Design the outer plate behind a robot hand's little finger. It closes the folding part of the palm and steadies the pin on which the finger swings sideways.

From the wrist pivot, u runs to the fingers and v toward the thumb; w runs inward from the hand's outer face. The plate lies on a deck at w 2.5 that spans u 44 to 69.5 and v -44 to -23.8. The deck has two M2 threads, at u 56.5 and 66.5, both at v -29. A wall of the same bracket ends at u 44, flush with w 0. The pin is 3 mm thick, at u 80, v -34.5. It is fixed from w 13.5 inward, and its free end reaches w 1. The finger can push about 50 N across that end. The finger's swinging root begins at w 2.65. With the palm fully open, the next plate's edge comes to v -23.3.

It is in plain view and gets handled, indoors. One per hand, ten a year.

Without this plate the pin would be held at one end only, so the plate is a bearing support as well as a cover. I mill it from 2.5 mm 6061 plate. That fills the space from w 0 to the deck and leaves 0.15 mm to the finger's swinging root.

The pin enters a 3.04 mm hole by 1.5 mm. Its 50 N makes 50/(3 × 1.5) = 11 MPa there, which is little for aluminium. The nose runs on to u 87, with 5.5 mm of metal ahead of the hole. Its corners have 10.4 mm radii, so it ends almost in a half circle, with no corner to catch a hand.

The rear edge keeps a 0.2 mm seam to the bracket's wall. Two countersunk M2 screws hold the plate to the deck with their heads flush. The outer edges have a 0.4 mm chamfer. The inner edge reaches v -23.5, which leaves a 0.2 mm gap to the next plate with the palm fully open. At v -23.2 it would hit that plate by 0.1 mm, and eased by just that 0.1 mm it would still rub. The nose is 21 mm wide, which two 10.5 mm radii would use up, so its corners have 10.4 mm.

The model, in OpenSCAD:

```openscad
// Segment plate.

$fn = 96;
eps = 0.01;

CLEARANCE = 2.2;  // M2
SUNK_HEAD = 4.48;  // the sharp cone, and so the countersink: ISO 10642 for M2
PLAY = 0.04;
SEAM = 0.2;
LITTLE_PIVOT = [80, -34.5];
BUSH = 3;  // bore
WALL = 3;
PLATE = 2.5;
EDGE = 0.4;
SEGMENT_V = [-44.5, -23.8];
SEGMENT_U = 41;
LITTLE_SCREWS = [[66.5, -29], [56.5, -29]];
LITTLE_HOLE = [51, -37.5];

outer = SEGMENT_V[0];
inner = SEGMENT_V[1];
rear = SEGMENT_U + WALL + SEAM;
nose = 87;
corner_r = 10.4;

function unit(v) = v / norm(v);

// The centre of the arc of radius r that rounds the corner p between a and b
function arc_centre(a, p, b, r) =
    let (u = unit(a - p), v = unit(b - p), half = acos(u * v) / 2)
    p + unit(u + v) * r / sin(half);

module outline() {
    // Rounded, the inner edge reaches v -23.5, 0.2 short of the next plate with the palm open
    points = [[rear, inner], [rear, -41], [56, outer], [nose, outer], [nose, inner + 0.4]];
    hull() {
        polygon([points[0], points[1], arc_centre(points[1], points[2], points[3], corner_r)]);
        for (i = [2:4])
            translate(arc_centre(points[i - 1], points[i], points[(i + 1) % 5], corner_r))
                circle(corner_r);
    }
}

// The plate, chamfered around its bottom face
module plate() {
    hull() {
        translate([0, 0, EDGE])
            linear_extrude(PLATE - EDGE) outline();
        linear_extrude(PLATE) offset(delta = -EDGE) outline();
    }
}

module drilled(p, d, depth) {
    translate([p[0], p[1], -eps])
        cylinder(d = d, h = depth + 2 * eps);
}

module countersunk(p, depth) {
    head = SUNK_HEAD / 2;
    r = CLEARANCE / 2;
    drilled(p, CLEARANCE, depth);
    translate([p[0], p[1], -eps])
        cylinder(r1 = head + eps, r2 = r, h = head - r + eps);
}

difference() {
    plate();
    for (p = LITTLE_SCREWS)
        countersunk(p, PLATE);
    drilled(LITTLE_PIVOT, BUSH + PLAY, PLATE);
    drilled(LITTLE_HOLE, 2.2, PLATE);
}
```
